Each shopping trolley carries a key on a chain, which is pushed into the coin lock of the next trolley. Design the metal blade; 50,000 a year.

Datum: the blade's tip, fully home. The slot is 12.4 mm wide and 3.4 mm high, and its mouth lies 22.5 mm behind the tip. On the way in, the tip pushes a flat blocker back by 11 mm. Two hooks then close from both sides to 3.7 mm from the centre line. They occupy 6.1 to 8.5 mm behind the tip at their points, and up to 10 mm at the blade's edges. Their holding faces are raked by 13°, so that a pull draws them inward.

A 5 mm rivet, 70 mm behind the tip, holds the chain's last link flat on the blade, so the chain pulls 13.5 mm behind the rivet and 3 mm off the middle of the blade's thickness. A soft plastic grip is moulded round the rear part and must not slide off.

A tug puts 500 N on the chain, and in a row of trolleys it can pull up to 25° off the blade's line. The key hangs in the open all year.

A flat blade can be stamped in two strokes, pierced then blanked, so I take 3 mm S900MC strip, tumbled, zinc plated and baked. It is 12 mm wide, which leaves 0.2 mm on each side in the slot. The tip narrows to 6 mm to find the slot easily.

The notches start 5.4 mm behind the tip and leave a neck of 6.6 mm. Their holding shoulders are undercut to match the hooks, so a tug pulls the hooks in. In a straight pull the neck sees 500 / (6.6 × 3) = 25 MPa. The pull at 25° is the harder case. Taken across the flat, it puts 500 × sin 25° = 211 N sideways on the link's far end, 47.5 + 13.5 = 61 mm outside the slot's mouth, and 500 × cos 25° = 453 N along the blade, 3 mm off its middle. The two add up when the pull leans away from the link's side. At the mouth the blade then sees (211 × 61 + 453 × 3) / (12 × 3² / 6) = 791 MPa in bending and 13 MPa in tension, together 804 MPa. Plain S355 yields at 355 MPa, so it would be loaded to 2.3 times its yield and stay bent. The slot has no room for a thicker blade, so the strip is S900MC, which yields at 900 MPa, 12% above that load. It takes about twice the force to stamp. Its tensile strength can pass 1000 MPa, so the blades are baked at about 200 °C for 10 hours right after plating, before the grip is moulded on, or hydrogen may crack them. The pull at 25° goes on the test list.

The tail is rounded and 13 mm wide, with a 5.2 mm hole for the rivet. Two 4 mm holes, 14 and 27 mm from the rivet, let the plastic run through the blade and lock the grip.

CAD program (FreeCAD, mm):

```python
"""Key. The origin is the middle of the rivet hole, at half the thickness; x runs toward the tip, which lies at x = 70."""

import FreeCAD as App
import Part
from FreeCAD import Vector

RIVET_HOLE = 5.2
KEY_T = 3  # S900MC strip, baked right after zinc plating
KEY_TAIL = 13
KEY_LONG = 70
KEY_NOTCH = [(0, 3, 1), (2, 6, 1.5), (6, 6, 0.5), (5.4, 3.3, 1), (10.5, 3.3, 1.5), (12.5, 6, 1.5), (28, 6, 3), (32, KEY_TAIL / 2, 3)]  # from the tip: back, half width, radius
KEY_HOLES = [14, 27]


def mirrored(half):
    return [*half, *((x, -y, r) for x, y, r in half[::-1])]


KEY_BLADE = mirrored([*((KEY_LONG - back, half, r) for back, half, r in KEY_NOTCH), (-KEY_TAIL / 2, KEY_TAIL / 2, KEY_TAIL / 2 - 0.5)])
KEY_PIERCED = [(0, RIVET_HOLE), *((x, 4) for x in KEY_HOLES)]  # for the rivet, and holes that key the grip

points = [Vector(x, y, -KEY_T / 2) for x, y, _ in KEY_BLADE]
key = Part.Face(Part.makePolygon([*points, points[0]])).extrude(Vector(0, 0, KEY_T))
for x, d in KEY_PIERCED:
    key = key.cut(Part.makeCylinder(d / 2, KEY_T + 2, Vector(x, 0, -KEY_T / 2 - 1)))

for x, y, r in KEY_BLADE:
    corner = min(key.Edges, key=lambda edge: edge.CenterOfMass.distanceToPoint(Vector(x, y, 0)))
    key = key.makeFillet(r, [corner])

result = key
Part.show(result)
```
